Elbow pivot for the arm of a small robot excavator. Sizes are from the arm's mid-plane, and the joint is symmetrical.

- Boom: two cheeks from 10.6 to 15 mm out, bored 5 mm.
- Stick: between the cheeks, with a 5 mm bronze bush on each side from 4 to 10.5 mm out.
- The stick swings through 104°, many times an hour, with sand about.
- Load across the joint: about 210 N in hard digging. Knocks may treble it.
- Hoses pass outside, so nothing may stand further out than 18 mm.
- The joint must come apart on a bench with hand tools, from either side, and go together again with the same parts.
- One per machine, ten machines a year.

Grit is the enemy in this joint, so the pin is hardened stainless steel, turned and then ground to 4.96 mm. It turns freely in the 5 mm bores, and the bushes and cheeks wear before it does.

Each end has a groove for a 3.2 mm E-clip. The grooves' inner walls are 30.2 mm apart, which leaves 0.1 mm beyond each cheek, so the pin floats and no clip carries load. Either clip comes off with pliers, and the pin slides out the other way. A head would allow one way only. The pin ends 16.9 mm from the middle, inside the 18 mm limit.

The load passes from the cheek's middle, at 12.8 mm, to the bush's, at 7.25 mm. Bending is 105 N × 5.55 mm / 12 mm³ = 49 MPa, or about 150 MPa in a knock. The narrow grooves lie outside the cheeks, where nothing bends them.

The model, in build123d:

```python
"""Stick pin."""

import math
from build123d import *

PLAY = 0.04
END_PLAY = 0.1
CLIP_GROOVE = 3.2
CLIP_SLOT = 0.65
PIVOT_D = 5
PIN_TAIL = 1.8
BOOM_HALF = 15


def polar(radius, angle, centre=(0, 0)):
    return centre[0] + radius * math.cos(math.radians(angle)), centre[1] + radius * math.sin(math.radians(angle))


def heading(a, b):
    return math.degrees(math.atan2(b[1] - a[1], b[0] - a[0]))


def outline(points, radius=0, plane=Plane.XY):
    """A polygon with rounded corners."""
    if sum(a[0] * b[1] - a[1] * b[0] for a, b in zip(points, [*points[1:], points[0]])) < 0:
        points = points[::-1]
    with BuildSketch(plane) as sketch:
        Polygon(*points, align=None)
        if radius:
            fillet(sketch.vertices(), radius)
    return sketch.sketch


def lathe_section(*points):
    """Half section of a round piece from (diameter, z); a third number chamfers that corner."""
    corners = []
    for k, (d, z, *cut) in enumerate(points):
        for near in (points[k - 1], points[(k + 1) % len(points)]) if cut else ():
            corners.append(polar(cut[0], heading((d / 2, z), (near[0] / 2, near[1])), (d / 2, z)))
        corners += [] if cut else [(d / 2, z)]
    return outline(corners, plane=Plane.XZ)


STICK_GRIP = 2 * BOOM_HALF
d = PIVOT_D
grip = STICK_GRIP

seat, shank = grip / 2 + END_PLAY, d - PLAY
end = [(CLIP_GROOVE, seat), (CLIP_GROOVE, seat + CLIP_SLOT), (shank, seat + CLIP_SLOT), (shank, seat + PIN_TAIL, 0.4), (0, seat + PIN_TAIL)]
with BuildPart() as part:
    revolve(lathe_section((0, 0), (shank, 0), (shank, seat), *end))
    mirror(about=Plane.XY)

result = part.part
```
